The lid closes the top of a charging head and ties the head to its moving platform. Datum: middle of the head's back; y back, z up from mid-height (mm).

- Carrier: top at z 15, 105 wide. Pins 8.4 across and 1.4 high at (±39, -24); their spacing varies by 0.4. M3 threads at (±20, -8.5) and (0, -7.5); M3 through bolts at (±38, -8.5).
- Mating block: R77 about y -100, pitched by up to 4°. Above z 20 it can come 1.45 behind its nominal face.
- Three magnet holders, 30 × 6.5 × 4, facing the block at -26°, 0° and 26°; M2 screws at ±12.3, as near the block as possible.
- Platform bar: 11 wide, underside z 35, end y 1.2, M3 screw at y 7.
- Load: 7 N along y at the bar.
- Five a year.

The lid is a PLA print: a 5 mm plate with three walls and a post, made flat with support only under the post's arm.

The carrier's pins locate it. One sits in a round pocket of 8.6 mm. The other sits in a slot of 8.6 × 9.8 mm, which only stops rotation, so two prints whose pin spacing differs still fit. The plate's front edge lies 1 mm behind the nominal contact face.

The magnet walls stand 1.5 mm behind that face. A block pitched by 4° stops at the plate's edge, so at the walls' top, 6.5 mm higher, it comes 1 + 6.5 × tan 4° = 1.45 mm behind: the walls just clear it. They are 1.5 mm thick, which keeps the magnets 3 mm from the steel. Their screw heads are sunk by 0.6 mm.

The post is 11 mm wide and 9.5 mm deep. At its root 7 N × 18 mm gives under 1 MPa, but across the layers. One long M3 screw runs down through it into the carrier and holds the layers together. The arm carries an insert for the bar's screw, and a shoulder in front of the bar's end.

CAD program (OpenSCAD, mm):

```openscad
// Lid.

$fn = 96;

FIT = 0.2;                                  // play of a printed fit
LEAD = 0.4;                                 // lead-in chamfer
CLEAR = [[2, 2.3], [2.5, 2.8], [3, 3.4]];   // clearance holes
HEAD_ROOM = [[2, 4.2], [2.5, 4.9], [3, 6.2]];   // counterbores
INSERT_D = 4;
FACE_R = 77;                                // the convex block of the robot to be charged, when docked
FACE_Y = -100;
SETBACK = 1;                                // of the plastic, so that only electrodes and sensors touch a square block
BODY_X = 52.5;
POCKET_X = 49;
BODY_CORNER = 3;
SHELF = 4.6;
ELECTRODE_T = 10;
LID_T = 5;
HALF_H = SHELF + ELECTRODE_T + 2 * FIT;
LID_Z = HALF_H + LID_T;
HOLE_Y = -8.5;
INNER_X = 20;
OUTER_X = 38;
SINK = 3.2;
COVER_HOLE = 3.6;                           // ISO 273 coarse, for the M3 screws that go into the carrier's inserts
POLE_TRAVEL = 1.6;                          // of an electrode; it is half way in when docked
STOP_X = 39;                                // pins that stop an electrode both ways and locate its cover
STOP_Y = -24;
STOP_HOLE = 10;
PILOT_H = 1.4;
STOP_D = STOP_HOLE - POLE_TRAVEL;
PILOT_SLOT = 1.2;                           // a cover's slot is so much longer than wide, along the line of the two pins
POST_W = 11;
POST_FRONT = -11.5;
POST_BACK = -2;
POST_TOP = 40.6;
POST_SCREW_Y = -7.5;
BAR_T = 5.6;
BAR_END = 1;
BAR_SCREW_Y = 7;
ARM_END = 12;
ARM_Z = 28;
MAGNET_ANGLES = [-26, 0, 26];
HOLDER_L = 30;
HOLDER_H = 6.5;
HOLDER_WALL = 1.5;
HOLDER_SCREW = 12.3;
WALL_SETBACK = 1.5;                         // of the magnets' walls, and of the screw heads in them: both clear a pitched block, and one at the poles' stops
HOLDER_SINK = 0.6;
END_ANGLE = asin(POCKET_X / FACE_R);
BAR_SEAT = POST_TOP - 3;
HOLDER_Z = LID_Z + HOLDER_H / 2;
POST_CHAMFER = 1;
ARC_STEPS = 48;                             // per half of the contact face
eps = 0.01;

// A clearance hole down from the head's seat, and room for the head above it.
module screw_hole(hole, head, depth, above) {
    translate([0, 0, -depth]) cylinder(d = hole, h = depth + eps);
    cylinder(d = head, h = above + eps);
}

// A place on the head's contact face: x along the arc, y into the head.
module on_face(angle) {
    translate([0, FACE_Y]) rotate(-angle) translate([0, FACE_R]) children();
}

module head_outline() {
    r = FACE_R + SETBACK;
    end = [r * sin(END_ANGLE), FACE_Y + r * cos(END_ANGLE)];
    corner = end.y + (BODY_X - end.x) / tan(END_ANGLE);
    x = BODY_X - BODY_CORNER;
    polygon(concat(
        [for (i = [-ARC_STEPS:ARC_STEPS])
            let (a = END_ANGLE * i / ARC_STEPS) [r * sin(a), FACE_Y + r * cos(a)]],
        [[BODY_X, corner]],
        [for (i = [0:24]) let (a = i * 90 / 24)
            [x + BODY_CORNER * cos(a), BODY_CORNER * (sin(a) - 1)]],
        [for (i = [24:48]) let (a = i * 90 / 24)
            [-x + BODY_CORNER * cos(a), BODY_CORNER * (sin(a) - 1)]],
        [[-BODY_X, corner]]
    ));
}

module magnet_wall() {
    difference() {
        translate([-HOLDER_L / 2, 0, LID_Z - eps]) cube([HOLDER_L, HOLDER_WALL, HOLDER_H + eps]);
        for (s = [1, -1])
            translate([s * HOLDER_SCREW, HOLDER_SINK, HOLDER_Z]) rotate([90, 0, 0])
                screw_hole(lookup(2, CLEAR), lookup(2, HEAD_ROOM), HOLDER_WALL, HOLDER_SINK);
    }
}

// A pocket for a carrier's pin, with a lead-in at its mouth.
module pin_pocket() {
    wide = STOP_D + FIT;
    deep = PILOT_H + LEAD;
    slot = $children;
    translate([0, 0, -eps]) {
        cylinder(d = wide, h = deep + eps);
        cylinder(r1 = wide / 2 + LEAD + eps, r2 = wide / 2, h = LEAD + eps);
    }
}

module pin_slot() {
    wide = STOP_D + FIT;
    deep = PILOT_H + LEAD;
    hull() for (s = [1, -1])
        translate([s * PILOT_SLOT / 2, 0, -eps]) cylinder(d = wide, h = deep + eps);
    hull() for (s = [1, -1])
        translate([s * PILOT_SLOT / 2, 0, -eps])
            cylinder(r1 = wide / 2 + LEAD + eps, r2 = wide / 2, h = LEAD + eps);
}

// The plate: its outline, three walls for the magnets, holes for two screws, and a pocket and a slot for the carrier's pins.
module cover_plate() {
    difference() {
        translate([0, 0, HALF_H]) linear_extrude(LID_T) head_outline();
        for (s = [1, -1])
            translate([s * INNER_X, HOLE_Y, LID_Z - SINK])
                screw_hole(COVER_HOLE, lookup(3, HEAD_ROOM), LID_T, SINK);
        // one pin locates the cover; the other only keeps it from turning, in a slot that takes up the prints' shrinkage
        translate([STOP_X, STOP_Y, HALF_H]) pin_pocket();
        translate([-STOP_X, STOP_Y, HALF_H]) pin_slot();
    }
    for (angle = MAGNET_ANGLES)
        on_face(angle) translate([0, WALL_SETBACK]) magnet_wall();
}

module post() {
    difference() {
        rotate([90, 0, 90]) linear_extrude(POST_W, center = true)
            polygon([
                [POST_FRONT, LID_Z - eps], [POST_BACK, LID_Z - eps],
                [POST_BACK, ARM_Z - 6], [POST_BACK + 6, ARM_Z],
                [ARM_END, ARM_Z], [ARM_END, POST_TOP - BAR_T],
                [BAR_END, POST_TOP - BAR_T], [BAR_END, POST_TOP],
                [POST_FRONT, POST_TOP]
            ]);
        for (s = [1, -1])
            translate([s * POST_W / 2, POST_FRONT, LID_Z - 1])
                cylinder(r = POST_CHAMFER, h = POST_TOP - LID_Z + 2, $fn = 4);
    }
}

difference() {
    union() {
        cover_plate();
        post();
    }
    translate([0, POST_SCREW_Y, BAR_SEAT])
        screw_hole(lookup(3, CLEAR), lookup(3, HEAD_ROOM), 30, POST_TOP - BAR_SEAT);
    translate([0, BAR_SCREW_Y, ARM_Z - 1])
        cylinder(d = INSERT_D, h = POST_TOP - BAR_T - ARM_Z + 1 + eps);
    for (s = [1, -1])
        translate([s * OUTER_X, HOLE_Y, LID_Z - SINK])
            screw_hole(lookup(3, CLEAR), lookup(3, HEAD_ROOM), LID_T, SINK);
}
```
